Deck under the hinged lid of a robot vacuum cleaner; the dust bin lifts out through it. Datum: floor under the centre, x right, y forward, z up, mm.
- Shell: opening of radius 117. Seven 2.2 screws at radius 111.8, bearings 0, ±14.5, ±82, ±140°, seats at z 67. The front seats run on under the hinges' pins and keep them from dropping out. Two 2.6 screws from below at (±64, 45), z 61.
- Bin: x ±39.4, y −41 to 42 at z 70.4, tapering 1.5° a side down to z 15.3. Finger lugs reach x ±49, y 3 to 23. An air flange 66 wide, up to z 62, meets its rear through a foam gasket, which pushes the bin forward.
- Lid: radius 104.5, cut off at y −79, with a finger notch there, 90 wide, narrowing to 72 at y −67. A pad round (0, 82) reaches down to z 71.2. Hinges 14 wide at x ±14, pins 3.6 at y 111, z 69; their stop pegs meet the deck at z 63.
- Lid's hook: 10 wide at x 0, barb 1.2 behind y −50.7. Hold it shut.
- Button bezel behind the lid, seat z 72.6; board screws (±37, −92), z 68. The board's four leads, 1.2 thick, are tied to the deck at (65, −78), z 64.
- Visible, white. 50,000 a year.

Bin well, lid tray, hinge seats and a spring latch in one piece call for moulding. ABS gives a good white surface and enough spring.

The top is a 2 mm skin, 0.4 mm clear of the shell's opening. The tray under the lid lies at z 72. The well has 1.6 mm walls that follow the bin's 1.5° taper, so the bin comes free as soon as it is lifted. It is open below, and notched at the rear for the air flange. Beside it, two pockets 26 mm wide reach x ±61, which leaves 12 mm for fingers beyond the lugs.

The hinges' saddles open downward: the pins go in from below. Ribs 2.8 mm thick flank each hinge and stop its pegs. Ahead of the lid they run on under the visible skin, where 2.8 mm, 1.4 times its thickness, would leave sink marks. From y 104 forward they are therefore 1.2 mm thick, 0.6 of the skin. Their inner faces run straight on, so the hinges keep their side play, and the pegs bear further back, on the full thickness.

The lid's latch is an arm of the deck, 2.8 mm thick and 31 mm long to the hook's middle. The barb bends it 1.1 mm, a strain of 1.5 × 2.8 × 1.1 / 31² = 0.5 %. The edge of its window, about 2 mm behind, limits the bend.

The model, in FreeCAD:

```python
"""Deck."""

import math
import FreeCAD as App
import Part
from FreeCAD import Vector

SKIN = 2.5
WALL = 2
THIN_WALL = 1.6
DRAFT, LEAST_DRAFT, WINDOW_DRAFT = 1, 0.6, 3  # the last on the edges of windows, along which the mould's halves shut on each other
LEAD_IN, PLAY = 0.3, 0.25
COVE = WALL / 2
RIB_COVE = 0.6
BOSS = 6
PILOT = 2.1
SMALL_BOSS = 5
SMALL_PILOT = 1.75
WIRE = 1.2
BELLY = 10
FLOOR = BELLY + SKIN
DECK_POST = (64, 45)
COLUMN_TOP = 61
R_SEAM = 117
SEAM = 73.8
DECK_GAP = 0.4
R_LID, LID_EDGE, CROWN, LID_REAR, LID_GAP = 104.5, 74.7, 75.6, -79, 0.6
TRAY = 72  # floor under the lid
R_DECK_SCREWS = 111.8
DECK_SCREWS = (14.5, 82, 140)
DECK_SEAT = 67
POCKET_X, POCKET_FRONT, POCKET_FLOOR = 38, -58, 68  # room for the finger under the notch
GRIP_X, GRIP_Y, GRIP_WIDE, GRIP_FLOOR = 61, 13, 26, 54.5  # finger recesses beside the bin
HINGE_X, HINGE_Y, HINGE_Z, HINGE_WIDE, HINGE_PIN = 14, 111, 69, 14, 3.6
HINGE_SLOT = (73, 102.5)
LID_PAD_Y = 82
LID_PAD_LOW = 71.2
STOP_RIB = 63
CHEEK, CHEEK_AHEAD = 2.8, 1.2  # ribs beside the hinges; the thin part stands under the visible skin, which thicker ribs would mark
DETENT_Y, DETENT_ROOT, DETENT_THICK, DETENT_LOW, DETENT_TOP = -50.8, -31, 2.8, 64.5, 71.5  # spring arm that holds the lid shut with 5 N
HOOK_WIDE = 10
BUTTON_FRONT = -83.5
R_BUTTON = 102
BUTTON_NARROW = 22
BUTTON_WIDE = 28
BEZEL = 2.3
BEZEL_SEAT = 72.6
KEY_BOARD_TOP = 68
KEY_BOARD_SCREW = (37, -92)
FOAM_FITTED = 2.8
BIN_X, BIN_REAR, BIN_FRONT, BIN_LOW, BIN_TOP, BIN_DRAFT, BIN_GAP = 39.4, -41, 42, FLOOR + FOAM_FITTED, 70.4, 1.5, 0.6
FAN_FLANGE = (33, 19.5, 62)
DECK_GUIDE = (65, -78)
DECK_LEAD = 64
GUIDE_SLOT = 6.2
TIE = (12.1, 1.3)


def tan(degrees):
    return math.tan(math.radians(degrees))


def polar(radius, bearing):
    return radius * math.sin(math.radians(bearing)), radius * math.cos(math.radians(bearing))


def both(*points):
    """Each point and its mirror image on the left."""
    return [(side * x, y) for x, y in points for side in (1, -1)]


def outline(points, radius=0):
    """A polygon; a third number on a point rounds that corner."""
    corners = []  # start, middle and end of each corner's arc
    for before, point, after in zip([points[-1], *points[:-1]], points, [*points[1:], points[0]]):
        at = Vector(point[0], point[1], 0)
        corner = point[2] if len(point) > 2 else radius
        if corner:
            back = (Vector(before[0], before[1], 0) - at).normalize()
            ahead = (Vector(after[0], after[1], 0) - at).normalize()
            half = back.getAngle(ahead) / 2
            reach = corner / math.tan(half)
            middle = at + (back + ahead).normalize() * (corner / math.sin(half) - corner)
            corners.append((at + back * reach, middle, at + ahead * reach))
        else:
            corners.append((at, None, at))
    edges = []
    for (start, middle, end), following in zip(corners, [*corners[1:], corners[0]]):
        if middle is not None:
            edges.append(Part.Arc(start, middle, end).toShape())
        edges.append(Part.LineSegment(end, following[0]).toShape())
    return Part.Face(Part.Wire(edges))


def rectangle(x0, x1, y0, y1, radius=0):
    return outline([(x0, y0), (x1, y0), (x1, y1), (x0, y1)], radius)


def centred(wide, long, at):
    """The bounds of a rectangle about a point."""
    return at[0] - wide / 2, at[0] + wide / 2, at[1] - long / 2, at[1] + long / 2


def drafted(bounds, z0, z1, draft=DRAFT, radius=0):
    """The rectangle with the bounds (x0, x1, y0, y1) drawn from z0 to z1, narrowing on the way."""
    x0, x1, y0, y1 = bounds
    inset = abs(z1 - z0) * tan(draft)
    root = rectangle(x0, x1, y0, y1, radius)
    tip = rectangle(x0 + inset, x1 - inset, y0 + inset, y1 - inset, radius - inset if radius else 0)
    return Part.makeLoft([root.translated(Vector(0, 0, z0)).OuterWire, tip.translated(Vector(0, 0, z1)).OuterWire], True, True)


def straight(face, z0, z1):
    return face.translated(Vector(0, 0, z0)).extrude(Vector(0, 0, z1 - z0))


def across(face, x0, x1):
    """A side view (y, z) drawn across from x0 to x1."""
    upright = face.rotated(Vector(0, 0, 0), Vector(1, 1, 1), 120)
    return upright.translated(Vector(x0, 0, 0)).extrude(Vector(x1 - x0, 0, 0))


def web(side, x, thick, root, tip):
    """An upright rib at x with the side view (y, z), drafted from the level root to the level tip."""
    ys = [point[0] for point in side]
    return across(outline(side), x - thick, x + thick).common(drafted((x - thick / 2, x + thick / 2, min(ys) - 2, max(ys) + 2), root, tip, LEAST_DRAFT))


def turned(profile, at=(0, 0)):
    """A half section (r, z) turned about an upright axis."""
    face = outline(profile).rotated(Vector(0, 0, 0), Vector(1, 0, 0), 90)
    return face.revolve(Vector(0, 0, 0), Vector(0, 0, 1), 360).translated(Vector(at[0], at[1], 0))


def post(at, z0, z1, diameter):
    """A round boss or core that narrows from z0 to z1."""
    return turned([(0, z0), (diameter / 2, z0), (diameter / 2 - abs(z1 - z0) * tan(LEAST_DRAFT), z1), (0, z1)], at)


def pilot(at, mouth, end, diameter):
    """The cored hole of a thread-forming screw, with a lead-in chamfer at its mouth."""
    r, lead = (diameter + 0.06) / 2, math.copysign(LEAD_IN, end - mouth)
    return turned([(0, mouth), (r + LEAD_IN, mouth), (r, mouth + lead), (r - abs(end - mouth) * tan(LEAST_DRAFT), end), (0, end)], at)


def pair(*solids):
    return [s for solid in solids for s in (solid, solid.mirror(Vector(0, 0, 0), Vector(1, 0, 0)))]


def add(piece, solids):
    return piece.multiFuse(solids).removeSplitter()


def cut(piece, solids):
    return piece.cut(solids).removeSplitter()


def inside_corners(piece, added):
    """The edges on the added solids at which two faces of the piece meet in a sharp inside corner."""
    corners = []
    for edge in piece.Edges:
        sides = piece.ancestorsOfType(edge, Part.Face)
        if len(sides) != 2:
            continue
        middle = edge.valueAt(edge.getParameterByLength(edge.Length / 2))
        first, second = (side.normalAt(*side.Surface.parameter(middle)) for side in sides)
        if first.cross(second).Length < 0.7 or added.distToShape(Part.Vertex(middle))[0] > 0.01:
            continue
        # Beside an inside corner this point lies in the material, beside an outside corner in the air
        if piece.isInside(middle + (first - second) * 0.02, 1e-5, False):
            corners.append(edge)
    return corners


def add_coved(piece, solids, radius=RIB_COVE):
    """Adds walls, ribs or bosses, and rounds the inside corners in which they meet the piece."""
    piece = add(piece, solids)
    return piece.makeFillet(radius, inside_corners(piece, Part.makeCompound(solids)))


def rounded_end(solid, z, radius):
    """The solid with the rim of its end at that level rounded."""
    return solid.makeFillet(radius, [edge for edge in solid.Edges if abs(edge.CenterOfMass.z - z) < 0.01])


def crown():
    """The domed top of lid and deck."""
    sag = CROWN - LID_EDGE
    radius = (R_LID ** 2 + sag ** 2) / (2 * sag)
    middle = Vector(R_LID / 2, 0, CROWN - radius + math.sqrt(radius ** 2 - (R_LID / 2) ** 2))
    dome = Part.Arc(Vector(0, 0, CROWN), middle, Vector(R_LID, 0, LID_EDGE)).toShape()
    rest = Part.makePolygon([Vector(R_LID, 0, LID_EDGE), Vector(R_SEAM, 0, SEAM), Vector(R_SEAM, 0, 50), Vector(0, 0, 50), Vector(0, 0, CROWN)])
    return Part.Face(Part.Wire([dome, *rest.Edges])).revolve(Vector(0, 0, 0), Vector(0, 0, 1), 360)


def under_crown(wall):
    return turned([(0, CROWN - wall), (35, CROWN - wall), (R_LID, LID_EDGE - wall), (R_SEAM, SEAM - wall), (R_SEAM, 49), (0, 49)])


def lid_outline(grow):
    radius, rear = R_LID + grow, LID_REAR - grow
    x = math.sqrt(radius ** 2 - rear ** 2)
    left, right = Vector(-x, rear, 0), Vector(x, rear, 0)
    return Part.Face(Part.Wire([Part.LineSegment(left, right).toShape(), Part.Arc(right, Vector(0, radius, 0), left).toShape()]))


def button_body(grow, z0, z1):
    """A trapezoid with round front corners, whose rear edge follows the lid's circle."""
    lean = (BUTTON_WIDE - BUTTON_NARROW) / (BUTTON_FRONT + R_BUTTON - 4)
    narrow, front = BUTTON_NARROW + grow * 0.7, BUTTON_FRONT + grow
    plan = outline([(-narrow - 30 * lean, front - 30), (narrow + 30 * lean, front - 30), (narrow, front, 5 + grow), (-narrow, front, 5 + grow)])
    body = straight(plan, z0, z1).common(Part.makeCylinder(R_BUTTON + grow, z1 - z0, Vector(0, 0, z0)))
    upright = [edge for edge in body.Edges if edge.BoundBox.ZLength > 0.5]
    rear = sorted(upright, key=lambda edge: edge.CenterOfMass.y)[:2]
    return body.makeFillet(max(0.8 + grow / 2, 0.8), rear)


def cable_fork(at, root, tip, leads):
    """A blade with a slot that is open at its tip and reaches to the level `leads`."""
    grow = 2 * (abs(tip - root) - 2) * tan(LEAST_DRAFT)
    blade = drafted(centred(TIE[0] + grow, TIE[1] + grow, at), root, tip, LEAST_DRAFT)
    return blade.cut(drafted(centred(GUIDE_SLOT, 4, at), tip + math.copysign(1, tip - root), leads))


DECK_SCREW_PLACES = [(0, R_DECK_SCREWS), *both(*(polar(R_DECK_SCREWS, bearing) for bearing in DECK_SCREWS))]


def bin_well(grow, low):
    grow += BIN_GAP + (TRAY - BIN_TOP) * tan(BIN_DRAFT)
    return drafted((-BIN_X - grow, BIN_X + grow, BIN_REAR - grow, BIN_FRONT + grow), TRAY, low, BIN_DRAFT, 5 + grow)


def deck_pockets(grow):
    """Finger room beside the bin and under the lid's notch."""
    def pocket(bounds, floor):
        return rounded_end(drafted(bounds, TRAY, floor - grow, 3, 4 + grow), floor - grow, COVE + grow)

    return [*pair(pocket((BIN_X - 6, GRIP_X + grow, GRIP_Y - GRIP_WIDE / 2 - grow, GRIP_Y + GRIP_WIDE / 2 + grow), GRIP_FLOOR)),
            pocket((-POCKET_X - grow, POCKET_X + grow, LID_REAR - LID_GAP + 0.2 - grow * 0.9, POCKET_FRONT + grow), POCKET_FLOOR)]


def fan_notch():
    return drafted((-FAN_FLANGE[0] - 3.4, FAN_FLANGE[0] + 3.4, BIN_REAR - 8, BIN_REAR + 4), BELLY, FAN_FLANGE[2] + 0.5, WINDOW_DRAFT)


def lid_pad(lower, grow):
    """The lid thickens toward its hinges; the tray dips under it."""
    low = LID_PAD_LOW - lower
    return turned([(0, low), (22, low), (46, low + 2.2), (46, low + 2.6), (0, low + 2.6)], (0, LID_PAD_Y)).common(straight(lid_outline(grow), 60, 80))


def hinge_saddle():
    """The room of a hinge's pin, open downward."""
    x, r = HINGE_X - HINGE_WIDE / 2 - 3.5, (HINGE_PIN + PLAY) / 2
    rear, front = Vector(x, HINGE_Y - r, HINGE_Z), Vector(x, HINGE_Y + r, HINGE_Z)
    arc = Part.Arc(rear, Vector(x, HINGE_Y, HINGE_Z + r), front).toShape()
    rest = Part.makePolygon([front, Vector(x, HINGE_Y + r, 60), Vector(x, HINGE_Y - r, 60), rear])
    return Part.Face(Part.Wire([arc, *rest.Edges])).extrude(Vector(HINGE_WIDE + 7, 0, 0))


def bin_front(z):
    return BIN_FRONT + 0.1 - (BIN_TOP - z) * tan(BIN_DRAFT)


def flank(view, thick):
    """Ribs on both sides of each hinge."""
    return pair(*(web(view, HINGE_X + way * (HINGE_WIDE / 2 + 0.3 + thick / 2), thick, TRAY + 0.8, STOP_RIB - 1) for way in (1, -1)))


arm_rear = DETENT_Y - DETENT_THICK
deck = crown().common(Part.makeCylinder(R_SEAM - DECK_GAP, 30, Vector(0, 0, 50)))
deck = cut(deck, [under_crown(WALL)])

# The tray under the lid, the bin's well and the finger pockets
deck = add(deck, [straight(lid_outline(LID_GAP + WALL), TRAY - WALL, TRAY + 1.5)])
*grips, notch_pocket = deck_pockets(WALL)
deck = add_coved(deck, [bin_well(THIN_WALL, BIN_LOW + 0.2), *grips], COVE)
dip = LID_PAD_LOW - WALL - 0.3
dipped = turned([(0, dip), (22, dip, 10), (34, TRAY - WALL, 10), (38, TRAY - WALL), (38, TRAY), (0, TRAY)], (0, LID_PAD_Y))
deck = add(deck, [dipped.common(straight(lid_outline(LID_GAP), 60, 80)), notch_pocket, button_body(BEZEL + 2.5, BEZEL_SEAT, TRAY + 1.5)])

# Ribs from the well to the hinges: they carry the saddles, and stop the open lid. A cross rib is the root of the detent
side = [(BIN_FRONT + 1, TRAY + 0.8), (BIN_FRONT + 1, STOP_RIB + 3), (HINGE_Y - 25, STOP_RIB), (HINGE_Y - 8, STOP_RIB), (HINGE_Y - 7, DECK_SEAT), (HINGE_Y - 6.93, TRAY + 0.8)]
side_ahead = [(HINGE_Y - 8, TRAY + 0.8), (HINGE_Y - 8, DECK_SEAT), (HINGE_Y + 2.85, DECK_SEAT), (HINGE_Y + 2.92, TRAY + 0.8)]
cheeks = flank(side, CHEEK)
coved_room = Part.makeBox(100, HINGE_SLOT[1] - 2, 80, Vector(-50, 0, 0))
deck = add_coved(deck, [cheek.common(coved_room) for cheek in cheeks])  # the coves end with the hinges' slots
deck = add(deck, [*cheeks, *flank(side_ahead, CHEEK_AHEAD),
                  drafted((DETENT_ROOT - DETENT_THICK, DETENT_ROOT, POCKET_FRONT + 1, BIN_REAR - 1), TRAY - 1, DETENT_LOW, LEAST_DRAFT)])
deck = cut(deck, [straight(lid_outline(LID_GAP), TRAY, 80), lid_pad(0.3, 0), bin_well(0, BELLY), *deck_pockets(0), fan_notch(), button_body(BEZEL + 0.1, 60, 80)])

# Slots of the hinges, and their saddles, open downward
deck = cut(deck, pair(straight(rectangle(HINGE_X - HINGE_WIDE / 2 - PLAY, HINGE_X + HINGE_WIDE / 2 + PLAY, *HINGE_SLOT), STOP_RIB, TRAY), hinge_saddle()))

# The detent stands free in a window; behind it the window's edge limits its bend
hook = HOOK_WIDE / 2 + 1.5
window = outline([(DETENT_ROOT + 0.1, arm_rear - 2.1), (hook, arm_rear - 2.1), (hook, DETENT_Y + 6.5), (-hook, DETENT_Y + 6.5), (-hook, DETENT_Y + 1.2), (DETENT_ROOT + 0.1, DETENT_Y + 1.2)])
deck = cut(deck, [straight(window, TRAY - WALL, TRAY)])
deck = add(deck, [drafted((DETENT_ROOT - 1, HOOK_WIDE / 2, arm_rear, DETENT_Y), DETENT_TOP, DETENT_LOW, LEAST_DRAFT)])

# Two ribs hold the bin back against the outlet gasket
low, high = BIN_LOW + 0.2, BIN_TOP - 3
deck = add(deck, pair(web([(bin_front(low), low), (bin_front(low) + 1.2, low), (bin_front(high) + 1.2, high), (bin_front(high) + 0.7, high), (bin_front(high - 4), high - 4)],
                          28, 2.6, low - 1, high + 1)))
deck = add_coved(deck, [cable_fork(DECK_GUIDE, TRAY - 1, DECK_LEAD - 4.4, DECK_LEAD + WIRE)])

# Bosses as (places, root, end, diameter, pilot, floor)
bosses = [(DECK_SCREW_PLACES, TRAY + 1, DECK_SEAT, SMALL_BOSS, SMALL_PILOT, 72.6), (both(KEY_BOARD_SCREW), TRAY + 1.5, KEY_BOARD_TOP, SMALL_BOSS, SMALL_PILOT, 73.5),
          (both(DECK_POST), TRAY - 1, COLUMN_TOP, BOSS, PILOT, 70)]
deck = add_coved(deck, [post(at, root, end, wide) for places, root, end, wide, _, _ in bosses for at in places])
deck = cut(deck, [pilot(at, end, floor, size) for places, _, end, _, size, floor in bosses for at in places])

result = deck
Part.show(result)
```
